Moving body of a linear slide, 1,500 a year. Heights are from the base's underside, x from the slider's middle.

It runs on two rows of 4 mm balls at y ±23.5, z 17.5, against tracks whose faces are at y ±24. Screwed end pieces return the balls through the slider, 8 mm further in. A ball nut, 28 g6 and 40 mm long, enters one end at z 43; its flange takes four M5 on a 38 mm circle. Nut and balls are greased from the sides.

Higher up it passes a 40 mm slot ending at z 65. A 50 mm band crosses above, its underside at z 73.8 to x ±24, falling to z 65 at x ±62.5, over ramps seated at z 64.5. A cover goes over the band, held at z 74.5 by four M2.5, 37.5 × 65 mm; its top is at z 77.5.

The payload sits at z 78 on four M6, 75 × 65 mm, and two 5 mm pins. It brings 490 N, 2,040 N thrust and 120 N m of pitch.

The ball tracks need a hard skin and the threads a tough core, so it is 16MnCr5, case-hardened along its grooves. A solid block would weigh 3.7 kg for a 1.5 kg part; at 1,500 a year I cast it and machine the fits.

Its 90 mm length takes 22 balls a row, and the pitch moment then adds about 210 N to the worst ball. The Gothic grooves open and are crowned over their last 7 mm, so balls take up load by degrees. Return bores are 4.7 mm.

The neck is 37 mm wide, 1.5 mm clear of the slot on each side. Rails 53 mm apart let the band through, and the land between them stops at z 73, 0.8 mm below it. Six pads rise to z 78.

The nut is piloted in a 28 H7 seat. Two ring grooves round its body carry grease, one to the nut and one to both ball rows.

The model, in build123d:

```python
"""Slider."""

import math
from build123d import *

PITCH = {2: 0.4, 2.5: 0.45, 3: 0.5, 4: 0.7, 5: 0.8, 6: 1, 8: 1.25}  # metric coarse
PIN_D = 5  # the user's locating pins, H7
LEAD_IN = 0.5
AXIS_Z = 43
BALL_D, ROW_Y, ROW_Z = 4, 23.5, 17.5  # loaded rows
ROW_GAP = 1  # between slider and raceway
ARCH_R = 0.52 * BALL_D
ARCH_SHIFT = (ARCH_R - BALL_D / 2) / math.sqrt(2)
MOUTH_L, CROWN_L, CROWN = 1.5, 7, 0.03  # each groove opens to the return way's size, and is crowned so that a ball takes up its load by degrees
ROOT_W, ROOT_DEPTH = 1.6, 3.2  # relief for the grinding wheel and the retainer wire, from the balls' centre
TURN_R, WAY_D = 4, 4.7  # centre line of the ball turn, bore of the return way
TURN_Y = ROW_Y - TURN_R
RETURN_Y = TURN_Y - TURN_R
TURN_SCREW_Z = 5.2
PEG_EDGE = 0.3
PEG_Y = -3.8
PEG_Z = 4.6
PEG_HOLE_D, PEG_HOLE_DEPTH = 2.05, 2.5
SLIDER_L, SLIDER_Z0, SLIDER_STEP_Z, NECK_W = 90, 10, 27, 37
SLIDER_W = 2 * ROW_Y - ROW_GAP
CAST_R = 1  # inside corners of the casting
WING_L, WING_Z0, WING_Z1, WING_R = 66, 66, 72, 3.5  # passes between side covers and strip
LAND_L, LAND_Z = 56, 73  # under the crown of the strip's wave; it takes two grease plugs
PAD_L, PAD_W, PAD_Z, PAD_PITCH, PAD_Y = 15, 12, 78, 37.5, 32.5
RAIL_Z = 74.5  # between the pads
PAD_PIN_MOUTH = 0.3
NUT_SEAT_L = 48  # H7, from the end at -x: it pilots the nut of the 5 or the 10 mm lead
RUN_OUT_D = 29  # for the wheel, at the bottom of that seat
SCREW_WAY_D, NUT_THREAD = 20, 11.5
TURN_THREAD = 5
NUT_GREASE_X, GREASE_Z = -13.5, (WING_Z0 + WING_Z1) / 2
LOOP_GREASE_X = -24
GREASE_PORTS = [(NUT_GREASE_X, -1), (LOOP_GREASE_X, 1)]
GREASE_D = 3.3
GREASE_THREAD = 5.5
GREASE_PLUG_THREAD = 4
CROSS_DEPTH, DROP_Y, DROP_DEPTH = 25, 13, 23  # in from a nipple, and down to its ring groove
RING_D, RING_W = 32, 4
BRANCH_Y, BRANCH_DEPTH, JET_D, JET_DEPTH = 10.5, 22, 1.5, 11.5  # two like branches meter it into the return bores and the loaded rows
FLAG_PITCH = 15  # two M3 threads under each rail take the flag of the optional sensors
RAMP_Z = 64.5
RAMP_SCREW_X = 39
RAMP_SCREW_Y = 7.5
RAMP_THREAD = 5
PADS = [(k * PAD_PITCH, side * PAD_Y) for side in (-1, 1) for k in (-1, 0, 1)]
PAD_THREADS, PAD_PINS = [p for p in PADS if p[0]], [p for p in PADS if not p[0]]  # M6 and 5 H7
COVER_SCREWS = [(k * PAD_PITCH / 2, side * PAD_Y) for side in (-1, 1) for k in (-1, 1)]
FLAG_SCREWS = [((PAD_PITCH + k * FLAG_PITCH) / 2, side * PAD_Y) for side in (-1, 1) for k in (-1, 1)]
DROPS = [(x, side * DROP_Y, LAND_Z) for x, side in GREASE_PORTS]
BRANCHES = [(LOOP_GREASE_X, side * BRANCH_Y, SLIDER_Z0) for side in (-1, 1)]
NUT_D = 28
NUT_PCD = 38
NUT_SCREWS = [(NUT_PCD / 2 * math.cos(math.radians(a)), AXIS_Z + NUT_PCD / 2 * math.sin(math.radians(a))) for a in (45, 135, 225, 315)]
MIN = Align.MIN
MID = Align.CENTER


def both_sides(half):
    """A section that is symmetric about its vertical axis, from its right half."""
    return half + [(-p[0], *p[1:]) for p in reversed(half)]


def outline(corners):
    """A face from its corners; a third number is that corner's radius."""
    with BuildSketch() as face:
        Polygon(*[p[:2] for p in corners], align=None)
        for u, v, r in (p for p in corners if len(p) > 2):
            fillet(face.vertices().sort_by_distance((u, v, 0))[0], r)
    return face.sketch


def drill(places, way, d, depth, mouth=0):
    """Holes of one size that run along way from their places, with a lead-in at the mouth if asked."""
    with Locations(*[Plane(origin=place, z_dir=way) for place in places]):
        Cylinder(d / 2, depth, align=(MID, MID, MIN), mode=Mode.SUBTRACT)
        if mouth:
            Cone(d / 2 + mouth, d / 2, mouth, align=(MID, MID, MIN), mode=Mode.SUBTRACT)


def tap_drill_depth(size, depth):
    return depth + 3 * PITCH[size]


def tap(places, way, size, depth):
    """Blind tapped holes, with the tap drill's room beyond the thread."""
    drill(places, way, size, depth)
    drill(places, way, size - PITCH[size], tap_drill_depth(size, depth))


def on_x(x, points):
    return [(x, y, z) for y, z in points]


def on_z(z, points):
    return [(x, y, z) for x, y in points]


PLUS_X, MINUS_X, UP, DOWN = (1, 0, 0), (-1, 0, 0), (0, 0, 1), (0, 0, -1)


def ball_groove(y, z, toward):
    """The Gothic arch for a ball at (y, z), in a face that lies toward +y or -y of it."""
    with BuildSketch() as groove:
        with Locations((y - toward * ARCH_SHIFT, z - ARCH_SHIFT)):
            Circle(ARCH_R)
        with Locations((y - toward * ARCH_SHIFT, z + ARCH_SHIFT)):
            Circle(ARCH_R, mode=Mode.INTERSECT)
        with Locations((y + toward * ROOT_DEPTH / 2, z)):
            Rectangle(ROOT_DEPTH, ROOT_W)
    return groove.sketch


def groove_entry():
    """Radius about the balls' line, and depth from the end: the mouth and the crown, which runs out into the arch."""
    return [(WAY_D / 2, 0), (BALL_D / 2 + CROWN, MOUTH_L), (BALL_D / 2 - CROWN / 3, CROWN_L)]


def groove_entries(x0, x1, rows):
    """What is ground out of both ends of the grooves along rows."""
    section = outline([(0, 0), *groove_entry(), (0, CROWN_L)])
    with BuildPart() as entry:
        revolve(Plane.XZ * section, axis=Axis.Z)
    return [toward(way, place) * entry.part for x, way in ((x0, PLUS_X), (x1, MINUS_X)) for place in on_x(x, rows)]


def slider_section(width, bottom, top):
    rail_in, rail_out = PAD_Y - PAD_W / 2, PAD_Y + PAD_W / 2
    return outline(both_sides([
        (width / 2, bottom), (width / 2, SLIDER_STEP_Z), (NECK_W / 2, SLIDER_STEP_Z, CAST_R), (NECK_W / 2, WING_Z0, CAST_R),
        (rail_out, WING_Z0), (rail_out, top), (rail_in, top), (rail_in, WING_Z1, CAST_R)]))


def ramp_seats():
    """Pockets in both ends of the slider, where the strip dips between the rails."""
    with BuildPart() as seats:
        with BuildSketch(Plane.XY.offset(RAMP_Z)):
            with Locations((-SLIDER_L / 2, 0), (SLIDER_L / 2, 0)):
                RectangleRounded(SLIDER_L - WING_L, 2 * PAD_Y - PAD_W, WING_R)
        extrude(amount=RAIL_Z - RAMP_Z)
        fillet(seats.edges().group_by(Axis.Z)[0], 0.8 * CAST_R)
    return seats.part


def slider_land():
    with BuildPart() as land:
        with Locations((0, 0, WING_Z1)):
            Box(LAND_L, NECK_W, LAND_Z - WING_Z1, align=(MID, MID, MIN))
    return land.part


def turnaround_screws():
    return [(side * TURN_Y, ROW_Z + k * TURN_SCREW_Z) for side in (-1, 1) for k in (-1, 1)]


def turnaround_pegs():
    return [(side * (TURN_Y + PEG_Y), ROW_Z + k * PEG_Z) for side in (-1, 1) for k in (-1, 1)]


def ramp_screws():
    return [(k * RAMP_SCREW_X, side * RAMP_SCREW_Y) for k in (-1, 1) for side in (-1, 1)]


def toward(way, place):
    """Places a piece that is built along Z so that its Z points along way."""
    return Location(Plane(origin=place, x_dir=(0, 1, 0) if way[0] else (1, 0, 0), z_dir=way))


rail_out, end = PAD_Y + PAD_W / 2, SLIDER_L / 2
section, seats, land = slider_section(SLIDER_W, SLIDER_Z0, RAIL_Z), ramp_seats(), slider_land()
grooves = [ball_groove(side * ROW_Y, ROW_Z, -side) for side in (-1, 1)]
entries = groove_entries(-end, end, [(-ROW_Y, ROW_Z), (ROW_Y, ROW_Z)])
with BuildPart() as slider:
    with BuildSketch(Plane.YZ):
        add(section)
        add(grooves, mode=Mode.SUBTRACT)
        with Locations((-RETURN_Y, ROW_Z), (RETURN_Y, ROW_Z)):
            Circle(WAY_D / 2, mode=Mode.SUBTRACT)
    extrude(amount=end, both=True)
    with Locations(*on_z(RAIL_Z, PADS)):
        Box(PAD_L, PAD_W, PAD_Z - RAIL_Z, align=(MID, MID, MIN))
    add(land)
    add([seats, *entries], mode=Mode.SUBTRACT)

    drill([(-end, 0, AXIS_Z)], PLUS_X, NUT_D, NUT_SEAT_L, LEAD_IN)
    drill([(NUT_SEAT_L - end, 0, AXIS_Z)], MINUS_X, RUN_OUT_D, RING_W)
    drill([(end, 0, AXIS_Z)], MINUS_X, SCREW_WAY_D, SLIDER_L, LEAD_IN)
    tap(on_x(-end, NUT_SCREWS), PLUS_X, 5, NUT_THREAD)
    for x, way in ((-end, PLUS_X), (end, MINUS_X)):
        tap(on_x(x, turnaround_screws()), way, 2, TURN_THREAD)
        drill(on_x(x, turnaround_pegs()), way, PEG_HOLE_D, PEG_HOLE_DEPTH, PEG_EDGE)

    drill(on_z(PAD_Z, PAD_THREADS), DOWN, 6, PAD_Z - WING_Z0)
    drill(on_z(PAD_Z, PAD_PINS), DOWN, PIN_D, PAD_Z - WING_Z0, PAD_PIN_MOUTH)
    drill(on_z(RAIL_Z, COVER_SCREWS), DOWN, 2.5, RAIL_Z - WING_Z0)
    drill(on_z(RAIL_Z, FLAG_SCREWS), DOWN, 3, RAIL_Z - WING_Z0)
    tap(on_z(RAMP_Z, ramp_screws()), DOWN, 3, RAMP_THREAD)

    for x, side in GREASE_PORTS:
        drill([(x - RING_W / 2, 0, AXIS_Z)], PLUS_X, RING_D, RING_W)
        drill([(x, side * rail_out, GREASE_Z)], (0, -side, 0), 4, GREASE_THREAD)
        drill([(x, side * rail_out, GREASE_Z)], (0, -side, 0), GREASE_D, CROSS_DEPTH)
        drill([(LOOP_GREASE_X, side * SLIDER_W / 2, ROW_Z)], (0, -side, 0), JET_D, JET_DEPTH)
    for places, way, depth in ((DROPS, DOWN, DROP_DEPTH), (BRANCHES, UP, BRANCH_DEPTH)):
        drill(places, way, 4, GREASE_PLUG_THREAD)
        drill(places, way, GREASE_D, depth)

result = slider.part
```
